Lower half of a folding handlepost joint. Datum: the steerer's axis and the flat face where the halves meet.

- Steerer: 28.6 mm diameter, ending 3 mm below the face. The base grips it and can be loosened to adjust the bearings.
- A bearing race supports the base 32 mm below the face.
- Hinge pin: 8 × 50 mm dowel, fixed in this half, lying in the face's plane 34 mm from the axis. The upper half's knuckle, 23.8 mm long and 8.5 mm in radius, turns at its middle.
- Latch pivot: 12 mm diameter, 32 mm long, 40 mm from the axis on the opposite side and 8.5 mm below the face. An M6 screw with a 10 mm head swings out on it by 94 degrees.
- A 32 mm cap rests on the face.
- Loads: 112 N·m from one grip, acting at 45 degrees to the hinge line; up to 3.6 kN at the latch.
- Rain, salt. 30,000 a year.

Steerer clamp, hinge and latch mount are one forging in 6061-T6, so this half of the joint has no weld. It is machined, then black anodised.

The body is 48 mm across at the face and 32 mm high, with a 28.65 mm bore. A 3 mm slit down one side and one M6 pinch screw, 28.5 mm from the axis, close it on the steerer.

Two knuckles, each 13 mm long, stand either side of a 24 mm gap, leaving the upper knuckle 0.1 mm at each end. Their hole is reamed to 7.97 mm, so the dowel is a press fit here.

The latch ear has a 12.2 mm cross hole and a 10.4 mm slot that passes the screw's head. About 3 mm of metal lies under the hole and 2.4 mm over it, towards the face. The screw pulls the pivot against the 2.4 mm, which the upper half's ear backs while the latch is shut. The part of the grip load that opens the hinge is 112 × cos 45° = 79 N·m; over the 74 mm from pin to latch that is 1.1 kN.

The part in FreeCAD (millimetres):

```python
"""Post base, built upside down: the face where the halves meet is z = 0, and z points down the steerer. The hinge is at -y, the latch at +y."""

import math

import FreeCAD as App
import Part
from FreeCAD import Vector

DRAFT = 3
SLIT_W = 3
HINGE_OFFSET, HINGE_RADIUS, HINGE_PIN = 34, 8.5, 8
HINGE_ENDS = (-25, -12, 12, 25)
LEAF_T = 13
KNUCKLE_ROOT = 1
LATCH_Y, LATCH_EAR_W, HEAD_SLOT = 40, 32, 10.4
TRUNNION_D = 12
TRUNNION_Z = 8.5
TRUNNION_WALL = 3
STEM_D = 28.6
BASE_Z = (116, 148)
BASE_D = 48
PINCH_X = 28.5
PINCH_W = 22

BASE_H = BASE_Z[1] - BASE_Z[0]
half = HINGE_ENDS[-1]
boss = TRUNNION_D / 2 + TRUNNION_WALL

X, Y, Z = Vector(1, 0, 0), Vector(0, 1, 0), Vector(0, 0, 1)


def drafted(arcs, height, angle):
    """Solid on z = 0 that narrows upwards by angle.

    The outline runs counterclockwise through arcs (x, y, radius, start, end),
    with straight lines between them. Clockwise arcs are inside corners.
    """
    inset = height * math.tan(math.radians(angle))
    feet, heads, faces = [], [], []
    for x, y, radius, start, end in arcs:
        turn = 1 if end > start else -1
        foot, head = [], []
        for a in (start, (start + end) / 2, end):
            out = Vector(math.cos(math.radians(a)), math.sin(math.radians(a)), 0)
            foot.append(Vector(x, y, 0) + out * radius)
            head.append(Vector(x, y, height) + out * (radius - turn * inset))
        feet.append(foot)
        heads.append(head)
        flank = Part.makeLine(foot[0], head[0])
        faces.append(flank.revolve(Vector(x, y, 0), Z * turn, abs(end - start)))

    bottom, top = [], []
    for i in range(len(arcs)):
        j = (i + 1) % len(arcs)
        bottom.append(Part.Arc(*feet[i]).toShape())
        top.append(Part.Arc(*heads[i]).toShape())
        a, b = feet[i][2], feet[j][0]
        c, d = heads[j][0], heads[i][2]
        if a.distanceToPoint(b) > 1e-6:
            bottom.append(Part.makeLine(a, b))
            top.append(Part.makeLine(d, c))
            faces.append(Part.Face(Part.makePolygon([a, b, c, d, a])))
    faces += [Part.Face(Part.Wire(bottom)), Part.Face(Part.Wire(top))]

    shell = Part.makeShell(faces)
    shell.sewShape()
    return Part.makeSolid(shell)


# the knuckles' web rises to the leaf's full thickness
web_x = half - 1
web_inset = LEAF_T * math.tan(math.radians(DRAFT))
web = Part.makeWedge(
    -web_x, 0, 5, 5 + web_inset, web_inset - web_x,
    web_x, LEAF_T, HINGE_OFFSET, HINGE_OFFSET - web_inset, web_x - web_inset,
).rotated(Vector(0, 0, 0), X, 90)
slope_points = [
    Vector(-half, y - HINGE_OFFSET, z + HINGE_RADIUS - 0.5)
    for y, z in [(-10, -7), (20, 14), (-10, 14), (-10, -7)]
]
slope = Part.Face(Part.makePolygon(slope_points)).extrude(X * (2 * half))
web = web.cut(slope)

# stem boss, pinch ear and latch ear, with all their corners rounded
ear_tip = PINCH_X + 7.5
latch_tip = LATCH_Y + boss + 1
r = 3
reach = BASE_D / 2 + r
ear_y = PINCH_W / 2
latch_x = LATCH_EAR_W / 2
ear_root_x = math.sqrt(reach**2 - (ear_y + r) ** 2)
latch_root_y = math.sqrt(reach**2 - (latch_x + r) ** 2)
ear_angle = math.degrees(math.asin((ear_y + r) / reach))
latch_angle = math.degrees(math.acos((latch_x + r) / reach))
section = [
    (ear_tip - r, r - ear_y, r, -90, 0),
    (ear_tip - r, ear_y - r, r, 0, 90),
    (ear_root_x, ear_y + r, r, 270, 180 + ear_angle),
    (0, 0, BASE_D / 2, ear_angle, latch_angle),
    (latch_x + r, latch_root_y, r, 180 + latch_angle, 180),
    (latch_x - r, latch_tip - r, r, 0, 90),
    (r - latch_x, latch_tip - r, r, 90, 180),
    (-latch_x - r, latch_root_y, r, 0, -latch_angle),
    (0, 0, BASE_D / 2, 180 - latch_angle, 360 - ear_angle),
    (ear_root_x, -ear_y - r, r, 180 - ear_angle, 90),
]
body = drafted(section, LEAF_T, DRAFT)

pad_x = (LATCH_EAR_W - 2) / 2 - r
pad_y = boss - r
trunnion_pad = drafted(
    [
        (pad_x, -pad_y, r, -90, 0),
        (pad_x, pad_y, r, 0, 90),
        (-pad_x, pad_y, r, 90, 180),
        (-pad_x, -pad_y, r, 180, 270),
    ],
    TRUNNION_Z + boss - LEAF_T,
    7,
).translated(Vector(0, LATCH_Y, LEAF_T))

barrel_points = [
    Vector(x, y - HINGE_OFFSET, 0)
    for x, y in [
        (-half, 0),
        (0.6 - half, HINGE_RADIUS),
        (half - 0.6, HINGE_RADIUS),
        (half, 0),
        (-half, 0),
    ]
]
barrel = Part.Face(Part.makePolygon(barrel_points)).revolve(
    Vector(0, -HINGE_OFFSET, 0), X, 360
)
barrel = barrel.makeFillet(
    1.5,
    [e for e in barrel.Edges if not e.Degenerated and isinstance(e.Curve, Part.Circle)],
)

socket = Part.makeCone(BASE_D / 2 - 0.6, BASE_D / 2 - 2, BASE_H - 1, Z)
socket = socket.makeFillet(
    1.5, [e for e in socket.Edges if e.BoundBox.ZMin > BASE_H - 0.1]
)

forging = web.multiFuse([body, trunnion_pad, barrel, socket]).removeSplitter()

latch_slot = Part.makeBox(
    HEAD_SLOT, 22.5, 18, Vector(-HEAD_SLOT / 2, LATCH_Y - 12.5, 0)
)
base_slit = Part.makeBox(
    PINCH_X + 8 - (STEM_D / 2 - 1),
    SLIT_W,
    BASE_H,
    Vector(STEM_D / 2 - 1, -SLIT_W / 2, 0),
)

# room for the other leaf's knuckle, with the round corners that the cutter leaves
gap_l = 2 * (HINGE_RADIUS + KNUCKLE_ROOT) + 0.2
knuckle_gap = Part.makeBox(
    HINGE_ENDS[2] - HINGE_ENDS[1],
    gap_l,
    2 * (LEAF_T + 1),
    Vector(HINGE_ENDS[1], 0.1 - HINGE_OFFSET - gap_l / 2, -(LEAF_T + 1)),
)
knuckle_gap = knuckle_gap.makeFillet(
    KNUCKLE_ROOT, [e for e in knuckle_gap.Edges if e.BoundBox.ZLength > LEAF_T]
)

base_bore = Part.makeCylinder((STEM_D + 0.05) / 2, BASE_H)
pin_hole = Part.makeCylinder(
    (HINGE_PIN - 0.03) / 2, 2 * half, Vector(-half, -HINGE_OFFSET, 0), X
)
trunnion_hole = Part.makeCylinder(
    (TRUNNION_D + 0.2) / 2,
    LATCH_EAR_W,
    Vector(-LATCH_EAR_W / 2, LATCH_Y, TRUNNION_Z),
    X,
)

# pinch screw: seat, clearance hole and tapped hole
pinch_start = Vector(PINCH_X, PINCH_W / 2, LEAF_T / 2)
pinch_seat = Part.makeCylinder(11 / 2, 1, pinch_start, -Y)
pinch_clearance = Part.makeCylinder(6.6 / 2, PINCH_W / 2, pinch_start, -Y)
pinch_tap = Part.makeCylinder(6 / 2, PINCH_W / 2, Vector(PINCH_X, 0, LEAF_T / 2), -Y)

result = (
    forging.cut(latch_slot)
    .cut(base_slit)
    .cut(knuckle_gap)
    .cut(base_bore)
    .cut(pinch_seat)
    .cut(pin_hole)
    .cut(trunnion_hole)
    .cut(pinch_clearance)
    .cut(pinch_tap)
    .removeSplitter()
)
Part.show(result)
```
